This cap closes the lower end of a small air cylinder and is the piston's end stop. Fitters take it out to renew seals.

Heights are from its lower face, which rests on an internal circlip:
- The housing is 26 mm in diameter up to 1.0, then tapers to the 25 mm bore, which starts at 1.9.
- The hardened piston foot, 14.5 mm across less a 0.3 mm chamfer all round, lands at 5.0, up to three times a second, and then presses with up to 342 N.
- Air at up to 8 bar, 393 N over the bore, must be sealed with a 22 x 1.5 O-ring.
- A later version may put a return spring, up to 10 mm across, between cap and piston; give it a seat.
- 5 to 60 °C, greased, 1,500 a year.

A steel foot landing three times a second wants a softer partner, so the cap is acetal. I turn it from rod: a moulded one would carry a parting line across the O-ring groove, just where it has to seal.

The groove floor is 22.6 mm across, which leaves 1.2 mm to the bore for a 1.5 mm cord, a squeeze of 20%. The groove starts at 1.9, so the ring seals in the straight bore and not in the taper. A 1 mm flange of 25.9 mm fits the wider housing; the plug above it is 24.9.

The spring seat is a well 10.5 mm across and 2 deep. It leaves a landing ring of about 55 mm² under the foot, so 342 N presses with 6 MPa, low for acetal.

CAD program (FreeCAD, mm):

```python
"""Rear cap."""

import FreeCAD as App
import Part
from FreeCAD import Vector

EDGE = 0.3                                  # edge break and lead-in
BORE_D = 25
RECESS_D = 26
REAR_CAP_H, REAR_CAP_FLANGE, REAR_CAP_PLAY = 5, 1, 0.1
REAR_CAP_WELL_D, REAR_CAP_WELL = 10.5, 2    # seat of the optional return spring
CAP_GROOVE_D = 22.6
CAP_GROOVE_Z = 1.9
CAP_GROOVE_W = 2


def chamfered_hole(d, depth, top, edge=EDGE):
    """A flat-ended hole with a lead-in, down from the height top."""
    hole = Part.makeCylinder(d / 2, depth, Vector(0, 0, top - depth))
    lead_in = Part.makeCone(d / 2, d / 2 + edge, edge, Vector(0, 0, top - edge))
    return hole.fuse(lead_in)


flange_r, plug_r = (RECESS_D - REAR_CAP_PLAY) / 2, (BORE_D - REAR_CAP_PLAY) / 2
flange = Part.makeCylinder(flange_r, REAR_CAP_FLANGE)
plug = Part.makeCylinder(plug_r, REAR_CAP_H)
rim = [e for e in plug.Edges if abs(e.CenterOfMass.z - REAR_CAP_H) < 1e-6]
plug = plug.makeChamfer(EDGE, rim)

groove_base = Vector(0, 0, CAP_GROOVE_Z)
groove = Part.makeCylinder(flange_r, CAP_GROOVE_W, groove_base).cut(
    Part.makeCylinder(CAP_GROOVE_D / 2, CAP_GROOVE_W, groove_base))

cap = flange.fuse(plug).removeSplitter()
cap = cap.cut(groove)
cap = cap.cut(chamfered_hole(REAR_CAP_WELL_D, REAR_CAP_WELL, REAR_CAP_H))

result = cap.removeSplitter()
Part.show(result)
```
